Ahead of a robot carriage sticks out a steel bar, 50 mm wide, 25 mm thick and 945 mm long, with a collision buffer on its tip. The bar's rear end only butts against the front edge of the carriage plate. This part must hold it there, level and in line.

Datum: the plate's front edge on its top face; x forward.
- The carriage plate is 23 mm thick where the bar meets it, its top flush with the bar's. It has M8 threads at x = -20 and -60, on the bar's centreline.
- The bar weighs 9.3 kg, which makes 43 N m at the joint. A collision pushes the bar against the edge and doesn't load this part.
- Bar and buffer must come off as one for service.
- A fixed cover's seam straps pass 19.5 mm above the plate.
- Make 100 a year.

The bar wants to droop, which opens the joint at the top. A flat strap across the top face closes it: in tension above, with the bar pressing on the plate's lower edge. Over that 27 mm lever, 43 N m becomes 1.6 kN. At the screw hole the strap has 21 x 8 mm left, so the stress is 9.5 MPa.

It is a piece of 30 x 8 mm flat bar in S235, sawn to 150 mm and drilled twice. The front 70 mm is welded to the bar; the strap is narrower than the bar, which leaves room for a weld along each side. The rear 80 mm lies on the plate under two M8 screws, in 9 mm holes, so the bar comes off with the strap.

Strap and screw heads together stand 16 mm high, 3.5 mm under the cover's seam straps.

CAD program (FreeCAD, mm):

```python
"""Buffer strap."""

import FreeCAD as App
import Part
from FreeCAD import Vector

BAR_STRAP_L, BAR_STRAP_W, BAR_STRAP_T, BAR_STRAP_LAP = 150, 30, 8, 80
CLEAR = {3: 3.4, 4: 4.5, 5: 5.5, 6: 6.6, 8: 9, 10: 11, 12: 13.5, 16: 17.5}  # ISO 273, medium

BAR_SCREWS = [Vector(-BAR_STRAP_LAP * k, 0, 0) for k in (3 / 4, 1 / 4)]  # from the plate's front edge


def make_buffer_strap():  # holds the bar's end against the plate's edge
    strap = Part.makeBox(BAR_STRAP_L, BAR_STRAP_W, BAR_STRAP_T, Vector(-BAR_STRAP_LAP, -BAR_STRAP_W / 2, 0))
    holes = [Part.makeCylinder(CLEAR[8] / 2, BAR_STRAP_T, place) for place in BAR_SCREWS]
    return strap.cut(holes)


result = make_buffer_strap()
Part.show(result)
```
